- Carries the electrical connectors of a spacecraft's arm beside its pedestal, and the first clamp of the harness above them.
- Datum: the pedestal's upright outer face, at its top edge and middle. That face has four M4 threads, 24 mm to each side, 6 and 24 mm down.
- Three D-sub connectors: flange 53 x 12.5 mm, screws 47 mm apart, backshell 39 x 16 mm. They point down; their backshells point up.
- One round connector: 31 mm square flange, 22 mm shell, four screws on a 24.6 mm square.
- The spacecraft's panel lies 186 mm below the datum. Leave 120 mm above it for plugs and a hand.
- Harness post: foot 16 mm high, 44 mm wide, middle 52 mm above the datum, two M2.5 screws 16 mm apart, on the outward side.
- Launch: 15 g on about 0.5 kg of connectors and cable, 74 N.
- One a year.

A shelf for the connectors and a mast for the harness post make an L, milled in one piece from aluminium. Both legs are 6 mm thick and 70 mm wide, with a 9.5 mm radius in the corner.

The shelf's underside lies 46 mm below the datum, which leaves 140 mm for plugs. The D-subs stand side by side at a 22 mm pitch, 42 mm out from the pedestal. Their windows, 41 x 17 mm, let the backshells pass from below, so a wired connector goes in whole. The flanges bear on the windows' ends, where M3 threads take their screws. The round connector has a 23 mm hole 90 mm out.

The windows leave only 19 mm of the shelf's width. With all 74 N at the tip, 87.5 mm away, that section sees 57 MPa; the alloy yields at about 275. The windows are sunk while the block is still solid, because the webs between them are 5 mm.

CAD program (CadQuery, mm):

```python
"""Connector bracket. The origin is on the pedestal's middle axis, level with its top: the brief's datum lies at x = -71, y = 0, z = 0. Outward is -x, up is +z."""

import cadquery as cq

CLEAR = {2: 2.4, 2.5: 2.9, 3: 3.4, 4: 4.5, 5: 5.5, 6: 6.6}
PEDESTAL_X = (64, 71, 94)
MILLED_CORNER = 9.5
SHELF_W, SHELF_X, SHELF_Z, SHELF_T, MAST_TOP, MAST_SCREWS_Y, MAST_SCREWS_Z, BASE_POST_Z = 70, -180, -46, 6, 62, 24, (-6, -24), 52  # the connectors' shelf, and the mast over it that clamps the harness
CONNECTOR_X, CONNECTORS_Y = -113, (22, 0, -22)  # the middles of the three D-subs
CONNECTOR_SHELL = (39, 8.4)
CONNECTOR_SCREWS = 47
BACKSHELL = 16
FIRING_X = -161
FIRING_SHELL = (22, 15)
FIRING_SCREWS = 24.6
WALL_SCREW = 2.5
POST_SCREWS_APART = 16

MAST_X = -PEDESTAL_X[1] - SHELF_T
MAST_BOLTS = [(side * MAST_SCREWS_Y, z) for z in MAST_SCREWS_Z for side in (-1, 1)]
CONNECTOR_SEATS = [(CONNECTOR_X, y) for y in CONNECTORS_Y]
CONNECTOR_BOLTS = [(x + side * CONNECTOR_SCREWS / 2, y) for x, y in CONNECTOR_SEATS for side in (-1, 1)]
FIRING_BOLTS = [(FIRING_X + a * FIRING_SCREWS / 2, b * FIRING_SCREWS / 2) for a in (-1, 1) for b in (-1, 1)]
POST_HOLES = [(side * POST_SCREWS_APART / 2, BASE_POST_Z) for side in (-1, 1)]

back, top = MAST_X + SHELF_T, SHELF_Z + SHELF_T
shelf_top = cq.Workplane("XY", origin=(0, 0, top))
mast_back = cq.Workplane("YZ", origin=(back, 0, 0))

connector_openings = (
    cq.Workplane("XY", origin=(0, 0, SHELF_Z))
    .pushPoints(CONNECTOR_SEATS)
    .rect(CONNECTOR_SHELL[0] + 2, BACKSHELL + 1)
    .extrude(SHELF_T)
    .edges("|Z")
    .fillet(3.5)
)

bracket = (
    cq.Workplane("XZ")
    .polyline([(SHELF_X, SHELF_Z), (back, SHELF_Z), (back, MAST_TOP), (MAST_X, MAST_TOP), (MAST_X, top), (SHELF_X, top)])
    .close()
    .extrude(SHELF_W / 2, both=True)
    .edges(cq.selectors.NearestToPointSelector((MAST_X, 0, top)))
    .fillet(MILLED_CORNER)
    .cut(connector_openings)
    .copyWorkplane(shelf_top)
    .pushPoints([(FIRING_X, 0)])
    .hole(FIRING_SHELL[0] + 1, SHELF_T)
    .copyWorkplane(shelf_top)
    .pushPoints(CONNECTOR_BOLTS + FIRING_BOLTS)
    .hole(3, SHELF_T)
    .copyWorkplane(mast_back)
    .pushPoints(MAST_BOLTS)
    .hole(CLEAR[4], SHELF_T)
    .copyWorkplane(mast_back)
    .pushPoints(POST_HOLES)
    .hole(WALL_SCREW, SHELF_T)
)

result = bracket
```
